Needed: 200,000 a year of the pinion that drives the output wheel of a micro servo.

- Datum: the pinion's axis, z = 0 at its lower end.
- It spins on a fixed, hardened pin of Ø1.2 mm, greased, at 410 rpm.
- Output wheel: 23 teeth, module 0.4, 20°, profile shift −0.55, teeth cut 0.03 mm thin for all of the backlash, tips Ø9.6 mm; axis 6.0 mm away, from z 1.85 to 4.85.
- A driving wheel 1.6 mm thick, z 0 to 1.6, must be fixed on it and pass 0.072 N m without slipping. That wheel's hole can be broached to any shape.
- Below, it stands on another gear's end at z 0. Above, a plastic pad faces it at z 4.95. It must never bind between them.
- From z 3.5 up it turns in a room of Ø4.4 mm.
- Tooth force at stall: 51 N. Mass matters. 0 to 55 °C.

A 6.0 mm centre distance leaves 2 x 6.0 / 0.4 − 23 = 7 teeth, very few round a 1.2 mm pin. Without profile shift the root would be 1.8 mm and leave 0.29 mm of metal over the bore. Shifted outward by 0.55 the root is 2.24 mm and the wall 0.51 mm. The tips reach 3.92 mm, inside the 4.4 mm room.

On this piece the torque joint costs only a step in the blank. The blank is turned from 6061-T6 bar with its lower 1.6 mm stepped down to 3.0 mm, drilled and reamed, then hobbed from end to end. On the stub the same seven teeth become a spline for the driving wheel, and the step above is the wheel's stop.

The bore is 1.22 mm, 0.02 mm over the pin. The length of 4.8 mm leaves 0.15 mm of float under the pad. Teeth and output wheel still overlap by 2.95 mm.

The model, in CadQuery:

```python
"""Third pinion."""

import math
import cadquery as cq

LEAD_IN_L = 0.3
STOP_Z = 24.35  # underside of the plastic that carries the pad, which is THRUST_H thick; this and WHEEL_Z count from the servo's base, 19.3 below the pinion's z = 0
THRUST_H = 0.1
STAGES = [(0.3, 7, 31), (0.3, 8, 32), (0.3, 9, 31), (0.4, 7, 23)]
SHIFT, PINION_ADDENDUM, WHEEL_ADDENDUM, PRESSURE_ANGLE, HOB_NOSE = 0.55, 0.85, [1.0, 1.0, 1.0, 1.05], 20, 0.25
WHEEL_FACE, WHEEL_GAP, FIRST_WHEEL_Z = [0.6, 0.8, 1.6, 3.0], 0.25, 17.4  # first, second, third and output wheel
WHEEL_Z = [FIRST_WHEEL_Z + sum(WHEEL_FACE[:gear]) + gear * WHEEL_GAP for gear in range(4)]  # their undersides
END_FLOAT = 0.15  # of the gears on the pin, and of the second gear on the spindle
STUB_D = [2.5, 2.8, 3.0]
GEAR_BORES = [1.22, 1.5, 1.22]  # reamed for 0.02 of play, of which the pressed wheel takes 0.007 at most; they run greased
BREAK = 0.1  # edge break on small turned pieces


def tip_d(stage, wheel):
    """Tip diameter of a stage's wheel or pinion."""
    module, pinion_teeth, wheel_teeth = STAGES[stage]
    return module * (wheel_teeth + 2 * (WHEEL_ADDENDUM[stage] - SHIFT) if wheel else pinion_teeth + 2 * (PINION_ADDENDUM + SHIFT))


def root_d(module, teeth, shift):
    return module * (teeth - 2.5 + 2 * shift)


def gap_angle(radius, module, teeth, shift, backlash):
    """Half the angle of the gap that a hob with rounded tips leaves at this radius."""
    pitch_r, root_r, nose = module * teeth / 2, root_d(module, teeth, shift) / 2, HOB_NOSE * module
    sin, cos = math.sin(math.radians(PRESSURE_ANGLE)), math.cos(math.radians(PRESSURE_ANGLE))
    land = math.pi * module / 4 + backlash / 2 - (1.25 * module * sin + nose * (1 - sin)) / cos
    angles = []
    for step in range(61):
        rise = (radius - root_r) * (step / 60) ** 2
        half_width = land + (math.sqrt(rise * (2 * nose - rise)) if rise < nose * (1 - sin) else (rise * sin + nose * (1 - sin)) / cos)
        along = math.sqrt(max(radius**2 - (root_r + rise) ** 2, 0))
        angles.append(half_width / pitch_r + abs(math.atan2(along, root_r + rise) - along / pitch_r))
    return math.degrees(max(angles))


def polar(radius, angle):
    return radius * math.cos(math.radians(angle)), radius * math.sin(math.radians(angle))


def tooth_gaps(module, teeth, shift, outside_d, backlash, height):
    """What the hob takes from a blank: the gaps between involute teeth, the first tooth centred on +x."""
    root_r, out_r = root_d(module, teeth, shift) / 2, outside_d / 2 + module / 20
    radii = [root_r + (out_r - root_r) * (step / 8) ** 2 for step in range(9)]
    flank = [(r, gap_angle(r, module, teeth, shift, backlash)) for r in radii]
    right, left = [[polar(r, side * half) for r, half in flank] for side in (-1, 1)]
    gap = (
        cq.Workplane("XY")
        .spline(right)
        .threePointArc((out_r, 0), left[-1])
        .spline(left[::-1])
        .threePointArc((root_r, 0), right[0])
        .close()
        .extrude(height, both=True)
    )
    gaps = cq.Workplane("XY")
    for tooth in range(teeth):
        gaps = gaps.add(gap.rotate((0, 0, 0), (0, 0, 1), (tooth + 0.5) * 360 / teeth))
    return gaps


def pinion_gaps(stage, height):
    module, teeth, _ = STAGES[stage]
    return tooth_gaps(module, teeth, SHIFT, tip_d(stage, False), 0, height)


def pinion_blank(gear):
    """Stub and pinion of a compound gear, z = 0 at its wheel's underside."""
    stub_r, tip_r, face = STUB_D[gear] / 2, tip_d(gear + 1, False) / 2, WHEEL_FACE[gear]
    top = (WHEEL_Z[2], WHEEL_Z[3] - END_FLOAT, STOP_Z - THRUST_H - END_FLOAT)[gear] - WHEEL_Z[gear]
    return [(stub_r - BREAK, 0), (stub_r, LEAD_IN_L), (stub_r, face), (tip_r, face), (tip_r, top)]


gear = 2

blank, bore_r = pinion_blank(gear), GEAR_BORES[gear] / 2
top = blank[-1][1]
result = (
    cq.Workplane("XZ")
    .polyline([(bore_r + BREAK, 0), *blank, (bore_r, top), (bore_r, BREAK)])
    .close()
    .revolve(360, (0, 0), (0, 1))
    .cut(pinion_gaps(gear + 1, top))
)
```
